Two fire-agent tanks stand in a row on the floor of a hood's side compartment, and this part steadies them against the wall on their right. Each is a cylinder of 178 mm diameter and 255 mm height, weighing 113 N when full; their axes are 205.8 mm apart and 147 mm from the wall. The wall is 1.2 mm stainless, and this part is to be welded to it. Threaded pipes fix where each tank ends up, so a tank must be free to settle up to 5 mm along the row. The worst load comes when the hood is tipped onto its right side to pass a doorway: both tanks then lean on this part with up to 230 N.

The 58 mm between tank and wall has to be bridged by something that takes a push edgewise. A level shelf does that: the 230 N runs along the sheet to the wall, not across it. It is an angle of 2.5 mm 304 stainless, laser cut with one bend, and its 30 mm leg hangs down against the wall for the welds.

The shelf sits 180 mm above the floor, above the middle of the 255 mm cylinders. It is 78 mm wide, so it reaches 20 mm past the tanks' nearest points and holds them along the row too.

Its two hollows are cut to 208 mm diameter instead of 178 mm. They touch a tank at its nearest point and leave about 5 mm on each side at the tips, which is the freedom the pipes need. A tank that settles 5 mm along the row also moves 0.9 mm away from the wall. The shelf runs 70 mm beyond each axis, so the outer tips stay almost 9 mm wide.

The model, in FreeCAD:

```python
"""Tank saddle, drawn where it sits in the hood: x runs right from the hood's middle, y back from its front, z up from the kitchen floor.

The wall's face is at x = HALF, the compartment's floor at z = DECK.
"""

import FreeCAD as App
import Part
from FreeCAD import Vector

HEAVY = 2.5
R = 1.5  # least inside radius on the brake; a thicker sheet, like this one, takes its own thickness
HALF = 609.5
DECK = 2170
PORT = 24
PIPE_THREAD = 10
NIPPLES = {"Short pipe": 7, "Long pipe": 11, "Inlet pipe": 6, "Middle pipe": 4}  # stock lengths in inches
RUNS = {name: 25.4 * inches + 2 * (PORT - PIPE_THREAD) for name, inches in NIPPLES.items()}
SHORT, LONG, INLET, MIDDLE = RUNS.values()
TANK_X = (INLET + MIDDLE) / 2 + LONG
TANK_Y = 125
TANK_D = 178
HEADER_YS = [TANK_Y, TANK_Y + SHORT]  # two tanks

z = DECK + 180
y0, y1 = TANK_Y - 70, TANK_Y + SHORT + 70
x0 = TANK_X + TANK_D / 2 - 20
bend = max(R, HEAVY)


def nearest_edge(shape, point):
    return min(shape.Edges, key=lambda e: e.CenterOfMass.distanceToPoint(point))


profile = Part.makePolygon([
    Vector(HALF, y0, z - 30),
    Vector(HALF, y0, z),
    Vector(x0, y0, z),
    Vector(x0, y0, z - HEAVY),
    Vector(HALF - HEAVY, y0, z - HEAVY),
    Vector(HALF - HEAVY, y0, z - 30),
    Vector(HALF, y0, z - 30),
])
saddle = Part.Face(profile).extrude(Vector(0, y1 - y0, 0))

inside = nearest_edge(saddle, Vector(HALF - HEAVY, (y0 + y1) / 2, z - HEAVY))
saddle = saddle.makeFillet(bend, [inside])
outside = nearest_edge(saddle, Vector(HALF, (y0 + y1) / 2, z))
saddle = saddle.makeFillet(bend + HEAVY, [outside])

for y in HEADER_YS:  # each tank can shift to meet its pipe
    saddle = saddle.cut(
        Part.makeCylinder((TANK_D + 30) / 2, 7, Vector(TANK_X - 15, y, z - 7))
    )

result = saddle
Part.show(result)
```
